The arm of a mobile robot stands on a round steel plate, 290 mm across, at the top front of its cabinet. The plastic front panel is notched to clear this plate, and the notch leaves a gap into the cabinet below it. This part closes the gap from behind. Measured from the plate's underside and upright axis, the notch reaches about 47 mm down and is about 160 mm wide at the top. The part must stay within 142 mm of the axis, to keep off the panel. Two frame rails end 92 mm ahead of the axis, each covering 71 to 109 mm from the middle, and a bracket crosses 76 mm below the plate. It carries no load but an occasional knock, and meets paint mist. One robot needs one, so 20 a year.

A curved strip under the plate's rim follows the notch and closes it with one piece. It is laser-cut from 2.66 mm S235 sheet, rolled to an outside diameter of 282 mm and welded to the plate's underside. That sets it 4 mm inside the plate's edge, which leaves a ledge for the weld and keeps it off the panel.

At 60 mm high it runs about 13 mm past the bottom of the notch, so no direct view into the cabinet remains, and it ends 16 mm above the bracket.

The strip spans 47 degrees either side of straight ahead. There its ends stand 103 mm from the middle, well beyond the notch, and its inner corners stop 2.3 mm ahead of the rails. A longer arc could run into them: 48 degrees would leave only 0.6 mm, and sawn rails and a rolled, welded strip can stray by 1 mm. Steel is chosen because the strip has to weld to a steel plate.

CAD program (build123d, mm):

```python
"""Apron. The origin lies on the plate's upright axis at its top face, PLATE_T above the underside; x points straight ahead and z up."""

from build123d import *

STEEL_T = 2.66
PLATE_T = 23
APRON_D, APRON_H, APRON_ANGLE = 282, 60, 47


def outline(points, plane=Plane.XY):
    """A closed outline. A third number rounds that corner, or chamfers it if negative."""
    with BuildSketch(plane) as sketch:
        with BuildLine():
            Polyline([p[:2] for p in points], close=True)
        make_face()
        for x, y, *edge in points:
            if edge and edge[0]:
                corner = sketch.vertices().sort_by_distance((x, y, 0))[0]
                fillet(corner, edge[0]) if edge[0] > 0 else chamfer(corner, -edge[0])
    return sketch.sketch


def section(points):
    """The half section (radius, z) of a round piece."""
    return outline(points, Plane.XZ)


def sleeve(bore, outside, low, high, edge=0):
    return section([(bore / 2, low, -edge), (outside / 2, low, -edge), (outside / 2, high, -edge), (bore / 2, high, -edge)])


with BuildPart() as apron:
    revolve(Rot(0, 0, -APRON_ANGLE) * sleeve(APRON_D - 2 * STEEL_T, APRON_D, -PLATE_T - APRON_H, -PLATE_T), Axis.Z, 2 * APRON_ANGLE)

result = apron.part
```
